A child slides this battery into a toy drone's tail and pulls it out again. The lid closes the case over a lithium cell for good. Datum: drone centreline and ground, +y to the tail, mm.
- Tray: rim at z 19.9, 0.9 thick, 22.4 wide, from y −0.2 to an arc of radius 40.4 about the datum, corners 1.4. A grip 11.4 wide runs on to y 42. Connectors interrupt the front rim for 8.6.
- Drone's mouth: ceiling at z 21.05, its edge at y 40.5. The battery must not enter tail first.
- Circuit board: upright, y 5.0 to 5.8, top z 19.75. Plugs push it toward the tail.
- Cell: 20 wide, 8 thick, y 10.1 to 37.6, top z 19.05, its long edges rounded by 2. It needs a tenth of its thickness, 0.8, to swell upward.
- Charge lamp: on the board's front at x −7.6; it must be visible from above.
- Nobody may open the case without breaking it.
- Yearly need: 200,000.

Since the case must never open, the lid is welded ultrasonically to the tray, with no screws or clips. It is injection moulded in ABS. A ridge with a 60° point, 0.35 mm high, runs over the middle of the tray's rim. The weld melts it first, and it stops where the connectors break the rim. Four corner tongues, 0.8 mm deep, set the lid in place before welding.

The plate is 1 mm thick, so its top at z 20.9 clears the mouth's ceiling by 0.15 mm. Its underside leaves the cell 0.85 mm to swell, but the two rear tongues miss that need. They reach down to z 19.1 over the cell's last 2 mm, from 9.25 mm off the centreline outward. The cell's rounded edge lies at z 18.61 there, which leaves 0.49 mm instead of 0.8 mm. These tongues must start behind the cell, at y 37.8 instead of 35.6: in the program, `CELL_REAR - 2` must become `CELL_REAR + 0.2`. At the tail a flange rises to z 22.6, 1.55 mm above that ceiling, so the battery can't go in tail first. It starts at y 40.9, just outside the mouth.

A small stop under the lid stands 0.05 mm behind the circuit board and, with one in the tray, takes the push of a plug. A 1.2 mm hole above the lamp shows its light.

The model, in build123d:

```python
"""Battery lid."""

import math
from build123d import *

WALL, STOUT = 0.9, 1  # the tray's wall, and the lid's plate
DRAFT = 1.5
END_R = 40.5  # nose and tail lie on one circle
BOARD_T = 0.8
CASE_W = 22.4
CASE_FRONT = -0.2
CASE_TOP = 20.9
GRIP_Y = END_R + 1.5
LID_Z = CASE_TOP - STOUT
FLANGE_W, FLANGE_TOP = 11.4, 22.6  # stands above the mouth's ceiling: the battery doesn't go in tail first
RIDGE_W, RIDGE_H, TONGUE_H = 0.5, 0.35, 0.8  # energy director of the lid's ultrasonic weld, and the tongues that set the lid
CELL_REAR = 37.6
SOCKET_W = 8
SOCKET_L = 5.2
PACK_Y = CASE_FRONT + SOCKET_L + BOARD_T
USB_H = 2.45
USB_Z = 14
LAMP_X, LAMP_HOLE = -7.6, 1.2  # the charge lamp shows through the lid
LATCH_Y = 38.9


def drafted(sketch, z0, z1, draft=DRAFT, edge=0):
    """The sketch at z0, narrowing toward z1, where its edge may be rounded."""
    with BuildPart() as part:
        faces = [Pos(0, 0, 0) * (f if f.normal_at().Z > 0 else -f) for f in sketch.faces()]
        extrude(faces, amount=abs(z1 - z0), taper=draft)
        if edge:
            fillet(part.edges().group_by(Axis.Z)[-1], edge)
    solid = part.part if z1 > z0 else part.part.mirror(Plane.XY)
    return solid.moved(Location((0, 0, z0)))


def pin(at, d, z0, z1, draft=0.5, edge=0, lead=0):
    """A round boss or core pin, d across at z0 and narrowing toward z1, where its edge may be rounded, or chamfered as a lead-in."""
    length, base = abs(z1 - z0), Plane((*at, z0), x_dir=(1, 0, 0), z_dir=(0, 0, z1 - z0))
    cone = Solid.make_cone(d / 2, d / 2 - length * math.tan(math.radians(draft)), length, base) if draft else Solid.make_cylinder(d / 2, length, base)
    tip = cone.edges().group_by(Axis.Z)[-1 if z1 > z0 else 0]
    return cone.fillet(edge, tip) if edge else cone.chamfer(lead, None, tip) if lead else cone


def bar(x, y, z0, z1, draft=0.5, radius=0):
    """A rib or pocket over the ranges x and y at z0, narrowing toward z1."""
    with BuildSketch() as plan:
        with Locations((sum(x) / 2, sum(y) / 2)):
            size = abs(x[1] - x[0]), abs(y[1] - y[0])
            RectangleRounded(*size, radius) if radius else Rectangle(*size)
    return drafted(plan.sketch, z0, z1, draft)


def case_plan(inset=0):
    with BuildSketch() as plan:
        with Locations((0, CASE_FRONT + inset)):
            Rectangle(CASE_W - 2 * inset, 50, align=(Align.CENTER, Align.MIN))
        Circle(END_R - 0.1 - inset, mode=Mode.INTERSECT)
        fillet(plan.vertices(), 1.4 - inset if inset < 1.2 else 0.3)
    return plan.sketch


def socket_notch():
    """For both sockets."""
    return bar((-SOCKET_W / 2 - 0.3, SOCKET_W / 2 + 0.3), (CASE_FRONT - 1, CASE_FRONT + 1.7), LID_Z, USB_Z - USB_H / 2 - 0.15, 3)


def pack_stop(z, way):
    """One on the floor and one on the lid back the middle of the protection board against the push of a plug."""
    return bar((-1.5, 1.5), (PACK_Y + 0.05, PACK_Y + 1.2), z, z + way * TONGUE_H, 5)


def weld_ridge():
    """A ridge of 60 degrees over the middle of the tray's rim, into which the weld melts it; broken at the sockets' notch."""
    with BuildPart() as ridge:
        add(drafted(case_plan((WALL - RIDGE_W) / 2), LID_Z, LID_Z - RIDGE_H, 30))
        add(drafted(case_plan((WALL + RIDGE_W) / 2 - RIDGE_H * math.tan(math.radians(30))), LID_Z - RIDGE_H, LID_Z, 30), mode=Mode.SUBTRACT)
        add(socket_notch(), mode=Mode.SUBTRACT)
    return ridge.part


with BuildPart() as tongues:  # one in each corner sets it in the tray
    add(drafted(case_plan(WALL + 0.03), LID_Z, LID_Z - TONGUE_H, 3))
    add(drafted(case_plan(2 * WALL + 0.15), LID_Z - TONGUE_H, LID_Z, 3), mode=Mode.SUBTRACT)
    add([bar(x, y, LID_Z - 1, LID_Z, 3) for x, y in (((-7, 7), (-5, 45)), ((-15, 15), (CASE_FRONT + 3.2, CELL_REAR - 2)))], mode=Mode.SUBTRACT)
with BuildPart() as lid:
    add(drafted(case_plan(), LID_Z, CASE_TOP, 2, 0.4))
    add(bar((-FLANGE_W / 2, FLANGE_W / 2), (LATCH_Y, GRIP_Y - 0.3), LID_Z, CASE_TOP, 1))
    add(bar((-FLANGE_W / 2, FLANGE_W / 2), (GRIP_Y - 1.1, GRIP_Y), LID_Z, FLANGE_TOP, 1))
    add([tongues.part, pack_stop(LID_Z, -1)])
    add(pin((LAMP_X, PACK_Y - BOARD_T - 1), LAMP_HOLE, LID_Z, CASE_TOP + 0.1, 2), mode=Mode.SUBTRACT)
    add(weld_ridge())

result = lid.part
```
